Between the two outer legs of a folding outdoor table runs one crosspiece, which keeps them parallel when the table is pushed or dragged. The legs are 35 mm wide and 15 mm thick, with inside faces 300 mm apart, and may be recessed up to 5 mm to take its ends; a 5 mm screw comes through each leg and stands 35 mm past the inside face. When the table folds, the inner legs close until they meet this piece, so its thickness across the leg's width decides how flat the table gets; we need 20,000 a year.

A butt joint on one screw could twist and would leave open end grain to the rain. I let the whole end 5 mm into each leg and glue it there, which makes the piece 310 mm long.

The section is 30 mm along the leg, to resist racking, and only 16 mm across it, so the frames fold closer. It can't be much thinner: the 5 mm screw has 8 mm from its axis to each face, just over one and a half diameters.

Each end has a 3.5 mm pilot hole, 42 mm deep, for the 40 mm of screw that enters it. The long edges have a 3 mm radius, so that a router cutter can make the matching recess without squaring its corners. Acacia strip, cross-cut and bored, is all the work it takes.

The part in CadQuery (millimetres):

```python
"""Long stretcher."""

import cadquery as cq

RAIL_Y = 169
SPACER_T = 19
LEG_T = 15
STRETCHER_W = 30
STRETCHER_T = 16
STRETCHER_EASE = 3
MORTISE_DEPTH = 5
STRETCHER_SCREW = (5, 50)
STRETCHER_PILOT = 3.5
OUTER_Y = RAIL_Y - SPACER_T  # inside faces of the legs
LONG_L = 2 * (OUTER_Y + MORTISE_DEPTH)
STRETCHER_PILOT_DEPTH = STRETCHER_SCREW[1] - LEG_T + MORTISE_DEPTH + 2


def strip(length, width, thickness, ease):
    """Moulded stock along x, lying on z = 0."""
    return (
        cq.Workplane("XY")
        .box(length, width, thickness, centered=(True, True, False))
        .edges("|X")
        .fillet(ease)
    )


result = (
    strip(LONG_L, STRETCHER_W, STRETCHER_T, STRETCHER_EASE)
    .faces("<X")
    .workplane(centerOption="CenterOfBoundBox")
    .hole(STRETCHER_PILOT, STRETCHER_PILOT_DEPTH)
    .faces(">X")
    .workplane(centerOption="CenterOfBoundBox")
    .hole(STRETCHER_PILOT, STRETCHER_PILOT_DEPTH)
)
```
